- Exhaust from a culture vessel, 0.5 L/min and moist at 37 °C, must be cooled on its way out, and the condensate must run back. This part is the gas path and also carries the cooler.
- Its foot stands in a ring set into the lid, in a socket 10.2 mm wide whose floor is 10.3 mm below the lid's top, and is welded to the ring, gastight. A screw with a 10.2 mm bore, slipped on from below before that weld, turns freely round the upright part, up to 13.7 mm above the lid.
- At 23 mm above the lid the axis turns to lean 25° from upright.
- Along the leaning axis, from that corner: collar and lower cap from 25 to 35 mm, with holes of at least 10.2 mm; cooling water from 35 to 133 mm; then the upper cap's 10.2 mm socket, 2 mm deep. The caps' joints must be watertight.
- Cooler and water weigh about 0.3 kg, centred some 35 mm to the side.
- 0.5 bar; steam at 121 °C.
- Needed: 300 a year.

One bent tube does three jobs here: gas channel, cooling surface and bracket. Without a joint between lid and cooler, condensate meets no ledge on its way down.

It is 316L, 10 mm outside with a 1.5 mm wall. The steel withstands steam and welds to the ring and the caps. In the 7 mm bore the gas rises at only 8.3 cm³/s / 38.5 mm² = 0.22 m/s, so water can run down against it. Water surrounds 98 mm of the tube, a cooled inner face of 22 cm². The evaporation that remains is to be tested.

The single bend has a 20 mm radius, twice the diameter. It starts 18.6 mm above the lid, which leaves the screw 4.9 mm of straight tube above its top. Past the bend the tube is straight to its end, so collar and caps slide on from above.

The upper end stops at 135 mm, on the floor of the cap's socket.

The cooler's weight bends the upright with 3 N x 35 mm = 105 N mm. Over a section modulus of 74.6 mm³ that is 1.4 MPa.

CAD program (CadQuery, mm):

```python
"""Gas tube."""

from math import cos, radians, sin, tan
import cadquery as cq

VENT_RING = (9.5, 1.5)
WELL_DEPTH = 12.5
GAS_D, GAS_WALL, GAS_BEND, LEAN, LEAN_Z = 10, 1.5, 20, 25, 23
SHELL_TO = 142
UPPER_CAP_T = 9
UPPER_CAP_SOCKET = 2
THRUST_T = 4.5
THRUST_SOCKET = 3.5
THRUST_Z = 0.8 * VENT_RING[1] - WELL_DEPTH
GAS_L = SHELL_TO - UPPER_CAP_T + UPPER_CAP_SOCKET
GAS_PATH = [(0, 0, THRUST_Z + THRUST_T - THRUST_SOCKET), (0, 0, LEAN_Z), (GAS_L * sin(radians(LEAN)), 0, LEAN_Z + GAS_L * cos(radians(LEAN)))]
path = GAS_PATH
radius = GAS_BEND
d = GAS_D
wall = GAS_WALL

# The bend starts one tangent length below the corner and turns through LEAN
bend_z = LEAN_Z - radius * tan(radians(LEAN / 2))
bend_mid, bend_end = [
    (radius * (1 - cos(radians(a))), bend_z + radius * sin(radians(a)))
    for a in (LEAN / 2, LEAN)
]

centreline = (
    cq.Workplane("XZ")
    .moveTo(path[0][0], path[0][2])
    .lineTo(0, bend_z)
    .threePointArc(bend_mid, bend_end)
    .lineTo(path[2][0], path[2][2])
)

bent = (
    cq.Workplane("XY", origin=path[0])
    .circle(d / 2)
    .circle(d / 2 - wall)
    .sweep(centreline)
)

result = bent
```
